On a seam welder's head, a bent copper conductor carries up to 6.7 kA at about 6 V. From behind, a spanner could slip in and bridge it. Design a screen for that side.
- It mounts on the flat rear face of a steel cheek, on two M4 threads 28 mm apart and 9 mm deep, 11 mm below the cheek's top edge.
- The conductor's fixed leg rises 39 mm in front of that face, 15.5 to 31.5 mm to one side of the screws' midpoint; the open arch lies on the other side.
- Screen a width of at least 50 mm, up to at least 45 mm above the screws.
- Water hoses and hands pass close by, so nothing may snag.
- The conductor's alternating field reaches the screen.
- 60 a year.

A metal screen could itself become the bridge, and the field would heat steel. I use 2 mm G10 laminate, which insulates and is stiff enough to stand up from two screws.

The plate is 60 mm wide and 70 mm high. It starts 8 mm below the screws and ends 62 mm above them, so it covers the space over the cheek's top edge and most of the fixed leg. The top corners have a 28 mm radius, which makes the upper end almost a half circle with no corner to catch a hose or a sleeve.

Two 4.5 mm holes match the threads. Everything lies in one flat outline, so the router cuts it from sheet in a single set-up, holes included.

CAD program (CadQuery, mm):

```python
"""Shunt shield. Zero lies on the cheek's rear face, 22 mm below the screws' midpoint; y points away from the cheek, and z up."""

import cadquery as cq

SIDES = (-1, 1)
CLEARANCE = {4: 4.5}

result = (
    cq.Workplane("XZ", origin=(0, 2, 0))
    .center(0, 49)
    .rect(60, 70)
    .extrude(2)
    .edges("|Y").edges("<Z").fillet(2)
    .edges("|Y").edges(">Z").fillet(28)
    .faces("<Y").workplane(origin=(0, 0, 0))
    .pushPoints([(u * 14, 22) for u in SIDES])
    .hole(CLEARANCE[4])
)
```
